Upright of a torch stand on a hired-out welding positioner; a clamp carrying the torch arm is wound up and down it. Heights are from its foot.

- Foot: stands in a socket of 30.15 mm bore, 45 deep, and can turn there.
- Clamp: bore 30.1, 48 high. Its middle travels from 382 to 662 mm and must be stopped at both ends. A slot 8.3 wide clears the rack.
- Rack: 8 wide, 330 long, its middle at 527 mm, its back 14.4 from the post's axis. Six holes for M2.5 screws at 59.7 mm pitch.
- Load: 20 N, 340 mm out from the axis. Hirers also lean on the top with 300 N.
- Top no higher than 950 mm.
- It must slide smoothly after months of dust and damp.
- Quantity: 300 a year.

The socket and clamp call for a true 30 mm outside, so I saw precision steel tube to 850 mm and chamfer its ends. Chrome plating keeps the surface smooth and free of rust.

A 4 mm wall is enough. Leaning gives 300 x 805 = 241,500 N mm at the socket's top, and with a section modulus of 1,884 mm³ that is 128 MPa, about half of yield. The torch bends the post so little that it sinks about a quarter of a millimetre. A solid bar would weigh 4.7 kg against 2.2.

The rack needs a flat seat. Milling 0.6 mm off, to 14.4 from the axis, makes a flat 8.4 wide, just more than the rack, and leaves 3.4 mm of wall for the six M2.5 threads. The seat is 331 long, so the rack drops in.

Two M4 threads at 354.5 and 689.5 mm, turned 50° from the rack, take screws whose heads stop the clamp.

The part in FreeCAD (millimetres):

```python
"""Post."""

import math
import FreeCAD as App
import Part
from FreeCAD import Vector

RAIL_H = 40
POST_D = 30
POST_L = 850
POST_WALL = 4
POST_EDGE = 1  # lead-in chamfer
BASE_T = 8
ARM_Z = 580
RACK_M = 1
RACK_L = 330
RACK_SCREW_TEETH = 19
RACK_SCREWS = [(k - 2.5) * RACK_SCREW_TEETH * math.pi * RACK_M for k in range(6)]
POST_FLAT = 14.4
POST_RACK_Z = 575
SLEEVE_H = 48
LIFT = (-150, 130)
STOP_SCREW_ANGLE = 50


def polar(r, angle):
    return r * math.cos(math.radians(angle)), r * math.sin(math.radians(angle))


def turned(length, outside, inside, edge):
    """Turned tube, chamfered inside and outside at both ends."""
    ro, ri = outside / 2, inside / 2
    points = [
        (ro - edge, 0), (ro, edge), (ro, length - edge), (ro - edge, length),
        (ri + edge, length), (ri, length - edge), (ri, edge), (ri + edge, 0),
    ]
    section = Part.makePolygon([Vector(0, r, z) for r, z in points + points[:1]])
    return Part.Face(section).revolve(Vector(0, 0, 0), Vector(0, 0, 1), 360)


def holes(points, d, depth, normal):
    """Round holes from a plane downward."""
    # each cutter starts 1 mm above the plane
    return [Part.makeCylinder(d / 2, depth + 1, p + normal, normal * -1) for p in points]


POST_FOOT, STOP_HEAD = RAIL_H + BASE_T, 3.5
POST_RACK = POST_RACK_Z - POST_FOOT
POST_STOPS = [ARM_Z - POST_FOOT + travel + way * (SLEEVE_H / 2 + STOP_HEAD) for travel, way in zip(LIFT, (-1, 1))]


def rack_seat(flat, rack):
    """Mills the seat for a rack on +x."""
    length = RACK_L + 1
    return Part.makeBox(POST_D, POST_D, length, Vector(flat, -POST_D / 2, rack - length / 2))


post = turned(POST_L, POST_D, POST_D - 2 * POST_WALL, POST_EDGE)
post = post.cut(rack_seat(POST_FLAT, POST_RACK))

rack_screws = [Vector(POST_FLAT, 0, POST_RACK + z) for z in RACK_SCREWS]
stop_seats = [Vector(*polar(POST_D / 2, STOP_SCREW_ANGLE), z) for z in POST_STOPS]
cutters = holes(rack_screws, 2.5, POST_D / 4, Vector(1, 0, 0))
cutters += holes(stop_seats, 4, POST_D / 4, Vector(*polar(1, STOP_SCREW_ANGLE), 0))
post = post.cut(cutters)

result = post
Part.show(result)
```
